Each suction cup of a gripper sits on an arm that an operator swings by hand and clamps. The datum is the arm's pivot, 60 mm from the tool's axis.

The arm lies on a flat plate and turns on a bronze bush 10.96 mm in diameter and 2.5 mm long, which a screw clamps to the plate; the arm must stay free on it. An M8 clamp screw passes through the arm 32.5 mm from the pivot. A slot in the plate lets that screw move 75° either side of the line pointing straight out.

The cup hangs on an M16 stem with a nut 27.5 mm across corners. Its centre must reach at least 163 mm from the tool's axis, and fold in to 134 mm or less. A 100 N push at the cup, up or down, must leave no bend. 2,400 a year.

A straight arm of 104 mm would only just cover the range, from 133 to 164 mm. Curving the arm leaves room at both ends. As a quarter circle of 87.5 mm radius it sets the cup 34° round from the clamp screw. One end of the slot then brings the cup in to 118 mm, and straight out it reaches 184 mm.

At the clamp hole, 15.6 mm of the 24 mm width remains. A push of 100 N, 98.6 mm away, gives about 730 MPa in 2.28 mm sheet. Full-hard 301 yields at 965 MPa. The thickness also leaves 0.22 mm under the pivot screw's head, so the arm turns freely.

The blank is laser-cut and polished. Only the 11 mm pivot hole is cut small and reamed, for a running fit on the bush. The eye has a radius of 14.3 mm and supports the whole nut.

The part in OpenSCAD (millimetres):

```openscad
// Arm.

$fn = 360;

M8_CLEAR = 8.4;
STEM_CLEAR = 16.3;
SHEET = 2.28;
SLOT_R = 32.5;
ARM_R = 87.5;  // a quarter circle
ARM_W = 24;
ARM_EYE_R = 14.3;
ARM_BLEND = 20;
ARM_REACH = ARM_R * sqrt(2);
CLAMP_ANGLE = asin(SLOT_R / 2 / ARM_R) - 45;  // from the line pivot to cup
PIVOT_D = 11;

function polar(r, angle) = r * [cos(angle), sin(angle)];

// A quarter circle from the pivot to the cup, with round ends.
module strip() {
    translate(polar(ARM_R, 45))
        polygon(concat(
            [for (a = [225:315]) polar(ARM_R + ARM_W / 2, a)],
            [for (a = [315:-1:225]) polar(ARM_R - ARM_W / 2, a)]
        ));
    for (x = [0, ARM_REACH])
        translate([x, 0])
            circle(ARM_W / 2);
}

// The pivot is the origin, and the cup lies on +x.
module arm_outline(pivot_d = PIVOT_D) {
    difference() {
        // blends the eye into both sides of the strip
        offset(r = -ARM_BLEND)
            offset(r = ARM_BLEND)
                union() {
                    strip();
                    translate([ARM_REACH, 0])
                        circle(ARM_EYE_R);
                }
        circle(pivot_d / 2);
        translate(polar(SLOT_R, CLAMP_ANGLE))
            circle(M8_CLEAR / 2);
        translate([ARM_REACH, 0])
            circle(STEM_CLEAR / 2);
    }
}

linear_extrude(SHEET)
    arm_outline();
```
